Please design the solid stop that ends an overrun of a robot's elbow. It is fixed in a boss of the ductile iron elbow housing. The boss is 82 mm across and 88 deep, and you may size the socket in it. Measured outward from the boss's face, the other arm's flank strikes at 20 mm, square to the stop's axis, with an estimated 150 kN. The flank has its crest there, and falls away by 1.5° to both sides. Keep the pressure at the socket's mouth under 250 MPa. A rubber sleeve, 36 long with a 5 mm wall, surrounds the stop from the face outward and must not slip off. After a hard overrun a fitter must be able to draw the stop out from the front. Expect drips of water, traces of grease and some weld spatter. One per robot, 3,000 a year.

The socket decides the size. With 44 mm diameter and 78 mm depth, the mouth sees 150,000/(44 × 78) × (4 + 6 × 20/78) = 242 MPa, just inside the limit, and 19 mm of iron remains round the post.

Bending at the mouth is 150,000 × 20/8,360 = 360 MPa. It peaks near 500 a little deeper in, so plain carbon steel is out. Heat-treated 42CrMo4 yields at about 650 MPa in this size.

The post is turned from bar and blackened. It is 0.05 mm oversize for a press fit. It stands 41 mm out: 36 for the sleeve and 5 left bare, on which the sleeve's mould closes. It has no head. One 48 mm across would trap the sleeve and stay 3 mm inside its skin, so rubber would be struck first. But rubber cannot hold the blow. Squeezed by 3 mm, the sleeve meets the flank over about 25 × 36 mm, and 150 kN there would take 167 MPa, many times what rubber bears. Such a head would stand 2 mm proud of the shank and the flank falls back only 0.5 mm there, so in any hard overrun the blow would land on the head, 38.5 mm out. It would then load the mouth with about 300 MPa, over the limit of 250, and bend the post with up to about 800, past its yield.

The shank therefore runs through to the end at one diameter, and the sleeve is vulcanised to it, as nothing traps it. The steel under the sleeve is first blasted bright and primed, since rubber bonds poorly to blackening. The flank's crest then bears on the shank at 20 mm, for which the 242 and 500 MPa above hold. Post and sleeve are replaced as one. A hard overrun, with the rubber sound and cut through, must still be tested. An M16 thread in the outer end takes a puller.

The model, in FreeCAD, is the steel post without its sleeve:

```python
"""Elbow post."""

import FreeCAD as App
import Part
from FreeCAD import Vector

PITCH = {16: 2}
BUSH_PRESS = 0.05
ELBOW_POST = (44, 78)  # a stop post, its depth in the casting
POST_LENGTH = 41


def tapped(shape, z, m, depth):
    """Cut a tapped hole down from z on the axis: the thread at its full diameter, the drilled hole below it."""
    pitch = PITCH[m]
    drill = depth + 2 * pitch
    thread = Part.makeCylinder(m / 2, depth, Vector(0, 0, z - depth))
    core = Part.makeCylinder((m - pitch) / 2, drill, Vector(0, 0, z - drill))
    return shape.cut(thread.fuse(core).removeSplitter())


d, root = ELBOW_POST

# no head, which would take the blow too far out; the sleeve is vulcanised on
post = Part.makeCylinder((d + BUSH_PRESS) / 2, root + POST_LENGTH, Vector(0, 0, -root))
post = post.makeChamfer(1, [e for e in post.Edges if isinstance(e.Curve, Part.Circle)])
post = tapped(post, POST_LENGTH, 16, 20)

result = post
Part.show(result)
```
